Two scissor blades, each 2 mm thick, turn on this post; 500,000 are needed a year. Let z = 0 be the plane where the blades meet. The front blade, z = 0 to 2, has a 5 mm round hole and must turn freely. A nylon washer 1 mm thick, with a 5.3 mm bore and 10 mm outside, lies in front of it. The rear blade, z = -2 to 0, has a 5 mm hole with flats 4.3 mm apart and must carry the post round with it. From behind comes an ISO 7380 M3 x 6 screw, its head seated at z = -2.35 on a disc spring that pulls the stack together with 103 N. The thread may be incomplete for 1 mm under the head. A cap leaves room up to z = 4.7 and 11 mm across. The hardest cut puts about 730 N of shear on the post at z = 0, and the blades may wear by 0.2 mm.

The post is a headed sleeve in C10C steel, cold headed with its flats and counterbore, then drilled, tapped M3 and nickel plated. Heading suits a small shape needed by the hundred thousand.

The shank is 4.9 mm, for 0.1 mm of running clearance. Two flats 4.2 mm apart fit the rear blade, so the post and screw turn together and the motion cannot undo the thread. The 9 x 1.4 mm head covers most of the washer and ends at z = 4.4, 0.3 mm below the cap.

The step above the flats and the rear end both stop 0.3 mm short of the rear blade's faces. The spring can therefore keep pulling the blades together as they wear.

A counterbore 3.2 mm wide and 0.7 mm deep keeps the screw's incomplete thread out of the tapped part, and leaves 0.5 mm of wall at the flats. At z = 0 the section is 10.6 mm², so 730 N gives about 70 MPa of average shear.

CAD program (FreeCAD, mm):

```python
"""Pivot post. A headed sleeve, counterbored and tapped through, with two flats that key it in the rear blade."""

import FreeCAD as App
import Part
from FreeCAD import Vector

blade_t = 2
pivot_d, pivot_flats, pivot_play = 5, 4.3, 0.1  # the blades' holes; only the rear one has flats
washer_t = 1
head_d, head_h, post_chamfer, take_up = 9, 1.4, 0.3, 0.3  # the post's end and its step stop short of the rear blade's faces by take_up
head_z, post_end_z = blade_t + washer_t, take_up - blade_t
relief_d, relief_h = 3.2, 0.7  # counterbore in the post's end: it clears the screw's run-out, which reaches up to 2 pitches from an ISO 7380 head
thread_z = post_end_z + relief_h
screw_d = 3


def post_profile(bore):
    """Half section of the post round a bore of that size."""
    r, top = (pivot_d - pivot_play) / 2, head_z + head_h
    return [(bore / 2, thread_z), (relief_d / 2, thread_z), (relief_d / 2, post_end_z),
            (r - post_chamfer, post_end_z), (r, post_end_z + post_chamfer), (r, head_z),
            (head_d / 2, head_z), (head_d / 2, top - post_chamfer), (head_d / 2 - post_chamfer, top), (bore / 2, top)]


points = [Vector(x, 0, z) for x, z in post_profile(screw_d)]
section = Part.Face(Part.makePolygon(points + points[:1]))
post = section.revolve(Vector(0, 0, 0), Vector(0, 0, 1), 360)

flats_w = pivot_flats - pivot_play
flats = Part.makeCylinder(pivot_d, blade_t, Vector(0, 0, post_end_z)).cut(
    Part.makeBox(pivot_d, flats_w, blade_t, Vector(-pivot_d / 2, -flats_w / 2, post_end_z))
)

result = post.cut(flats).removeSplitter()
Part.show(result)
```
